Finger and thumb tighten the depth clamp of an edge router with this knob, which must pass 1 N·m to a steel M6 screw and stay on it for good. The screw has a hexagon head 10 mm across flats and 3 mm high; measured from the underside of that head when clamped, the face of the motor head that the screw enters is 2.5 mm further in, and must not be touched, while the router's base comes within 22 mm of the screw's axis at the lowest setting. Half a turn frees the clamp, the tool works in fine wood dust, and production is 50,000 a year.

The knob is injection moulded in PA6-GF30 round the screw's head. The hexagon passes the torque, and 1.5 mm of plastic under the head with 2 mm over it keeps the knob from coming off either way. The underside ends 1 mm short of the motor head's face, so the screw's tip clamps and not the knob.

Two wings measure 28 mm over their ends, which stays 8 mm clear of the base. Fingers 12 mm from the axis need 1,000/24 = 42 N on each wing for 1 N·m. Where a wing leaves the hub it bends with 42 x 4.4 = 185 N·mm, about 11 MPa, which glass-filled nylon carries easily.

The wings are 3.6 mm thick at the foot and 9 mm high, with 2° of draft. The hub is 15.2 mm across and leaves at least 1.6 mm of plastic outside the hexagon's corners. The upper edges of the wings are rounded by 1 mm for the fingers.

The part in OpenSCAD (millimetres):

```openscad
// Wing knob.

$fn = 96;

CLAMP_D = 6;
CLAMP_HEAD = [10, 3];  // across flats, height

BASE_Z = -1.5;
WING_L = 28;
WING_W = 3.6;
WING_H = 9;
WING_TAPER = 2;
WING_FILLET = 1;

eps = 0.01;

module clamp_screw() {
    cylinder(d = CLAMP_HEAD[0] / cos(30), h = CLAMP_HEAD[1], $fn = 6);
    translate([0, 0, BASE_Z - eps])
        cylinder(d = CLAMP_D, h = -BASE_Z + 2 * eps);
}

module hub() {
    rotate_extrude()
        polygon([[0, -1.5], [7.6, -1.5], [7.4, 4.3], [6.6, 5], [0, 5]]);
}

// One round end of the wing, tapered and with its top edge filleted
module wing_end() {
    fillet_z = WING_H - WING_FILLET;
    fillet_x = WING_W / 2 - fillet_z * tan(WING_TAPER) - WING_FILLET / cos(WING_TAPER);
    steps = 24;

    rotate_extrude()
        polygon(concat(
            [[0, 0], [WING_W / 2, 0]],
            [for (i = [0 : steps])
                let (a = WING_TAPER + (90 - WING_TAPER) * i / steps)
                [fillet_x + WING_FILLET * cos(a), fillet_z + WING_FILLET * sin(a)]],
            [[0, WING_H]]
        ));
}

module wing() {
    translate([0, 0, BASE_Z])
        hull()
            for (side = [-1, 1])
                translate([side * (WING_L - WING_W) / 2, 0, 0])
                    wing_end();
}

difference() {
    union() {
        hub();
        wing();
    }
    clamp_screw();
}
```
